- Bracket under a column head, inside a tube of 120 mm bore. It holds a motor and a fixed hollow post. One per robot, 300 robots a year.
- Datum: tube axis; the head's underside is z = 0.
- Head: M4 threads at x = 5 and 19, y = ±33.
- Belt drive: fills z = -2 to -14; pulleys 42 across on the axis and 22 across at x = 34.7. The hollow shaft in the larger one, 25 across, turns with it and reaches down to z = -15.
- Motor: hangs below at x = 34.7 on a sliding plate with screws at y = ±26. Its pulley enters from below.
- Post: comes down the axis. Its foot is a hexagon 18 across flats, corner radius 3.3, 11 long, under a 20 mm round. It takes up to 56 N m and must come out and return to the same height and angle.
- Cable plate: hangs against a face at x = -2, M3 screws at y = ±26, z = -21.

The belt needs free height between head and motor, so the deck stands off on two legs. They are 16 high, which leaves 2 mm under the pulleys and 1 mm under the end of the hollow shaft, and start at y = ±27, clear of the 42 mm pulley. They end at x = 26, so the belt runs out to the motor between and past them. The deck itself is 10 thick. All is milled from 6061-T6 plate, legs first.

The post's torque is taken by form: a hexagonal hole 18 across flats, slit 2.5 wide and closed by an M5 screw. The post's round part rests on the deck, so height and angle return by themselves. Friction alone would have to be set anew each time.

A 27 mm hole lets the motor's pulley through, with M4 threads beside it for the sliding plate. The leg screws enter from below, in counterbores 7 deep. All corners stay within 58 mm of the axis.

CAD program (build123d, mm):

```python
"""Shoulder deck. Z counts up from its own underside, which lies 26 below the head's."""

from build123d import *

def grid(firsts, seconds):
    return [(a, b) for a in firsts for b in seconds]


def both(*values):
    return [side * value for value in values for side in (-1, 1)]


def mirrored(half):
    """An outline that is symmetric about X, from its half on the +Y side."""
    return [*half, *[(x, -y) for x, y in reversed(half)]]


PITCH = {3: 0.5, 4: 0.7, 5: 0.8, 6: 1, 8: 1.25}  # ISO 261, coarse
CLEARANCE = {3: 3.4, 4: 4.5, 5: 5.5, 6: 6.6, 8: 9}  # ISO 273, medium
COUNTERBORE = {3: 6, 4: 8, 5: 9.5, 6: 11}
COLUMN_D = 127
PLATE_SLOT_Y = 26
SHOULDER_CENTRES = 34.7
DECK_T, DECK_LEG, DECK_LEG_IN, DECK_LEG_END, DECK_SLIT, DECK_CLAMP_X, DECK_HOLE = 10, 16, 27, 26, 2.5, -15.5, 27
DECK_BACK = -2
DECK_OUTLINE = mirrored([(54, 20), (44, 33), (DECK_LEG_END + 4, 39), (DECK_BACK, 39), (DECK_BACK, 20), (-10, 12), (-24, 12)])
DECK_SCREWS, DECK_SUNK = grid((5, 19), both(33)), 7
HANGER_SCREWS = grid(both(26), [DECK_T / 2])
FIXED_POST_FLATS = 18
FIXED_POST_CORNER = 3.3
FRAME = Location()
WAY = {"+X": (1, 0, 0), "-X": (-1, 0, 0), "+Y": (0, 1, 0), "-Y": (0, -1, 0), "+Z": (0, 0, 1), "-Z": (0, 0, -1)}
HANGING = (Align.CENTER, Align.CENTER, Align.MAX)


def facing(way, level, points, frame=FRAME):
    """Places on the face that looks that way and lies at that level; points give the other two coordinates."""
    axis = "XYZ".index(way[1])
    return [frame * Plane((*point[:axis], level, *point[axis:]), z_dir=WAY[way]).location for point in points]


def drill(places, diameter, depth):
    with Locations(*places):
        Cylinder(diameter / 2, depth, align=HANGING, mode=Mode.SUBTRACT)


def tap(places, size, depth):
    """A blind thread, drilled three pitches deeper."""
    drill(places, size, depth)
    drill(places, size - PITCH[size], depth + 3 * PITCH[size])


def tap_through(places, size, depth):
    drill(places, size, depth)


def counterbore(places, size, depth, sunk=None):
    drill(places, CLEARANCE[size], depth)
    drill(places, COUNTERBORE[size], sunk or size + 0.5)


def rounded(points, radius, plane=Plane.XY):
    with BuildSketch(plane) as sketch:
        Polygon(*points, align=None)
        fillet(sketch.vertices(), radius)
    return sketch.sketch


def oblong(left, right, low, high):
    return [(left, low), (right, low), (right, high), (left, high)]


def hexagon(across_flats, z=0):
    with BuildSketch(Plane.XY.offset(z)) as outline:
        RegularPolygon(across_flats / 2, 6, major_radius=False)
    return outline.sketch


def post_foot(play):
    with BuildSketch() as foot:
        add(hexagon(FIXED_POST_FLATS - play))
        fillet(foot.vertices(), FIXED_POST_CORNER)
    return foot.sketch


clamp_half = DECK_OUTLINE[6][1]
with BuildPart() as deck:
    extrude(rounded(DECK_OUTLINE, 3.5), DECK_T + DECK_LEG)
    with BuildSketch(Plane.XY.offset(DECK_T)):
        Rectangle(COLUMN_D, 2 * DECK_LEG_IN)
        Polygon(*oblong(DECK_LEG_END, COLUMN_D, -COLUMN_D, COLUMN_D), align=None)
    extrude(amount=DECK_LEG, mode=Mode.SUBTRACT)
    extrude(post_foot(0), DECK_T, mode=Mode.SUBTRACT)
    drill(facing("+Z", DECK_T, [(SHOULDER_CENTRES, 0)]), DECK_HOLE, DECK_T)
    tap_through(facing("+Z", DECK_T, grid([SHOULDER_CENTRES], both(PLATE_SLOT_Y))), 4, DECK_T)
    counterbore(facing("-Z", 0, DECK_SCREWS), 4, DECK_T + DECK_LEG, DECK_SUNK)
    Box(COLUMN_D, DECK_SLIT, DECK_T, align=(Align.MAX, Align.CENTER, Align.MIN), mode=Mode.SUBTRACT)
    drill(facing("+Y", clamp_half, [(DECK_CLAMP_X, DECK_T / 2)]), CLEARANCE[5], clamp_half)
    tap_through(facing("-Y", -clamp_half, [(DECK_CLAMP_X, DECK_T / 2)]), 5, clamp_half)
    tap(facing("-X", DECK_BACK, HANGER_SCREWS), 3, 7)

result = deck.part
```
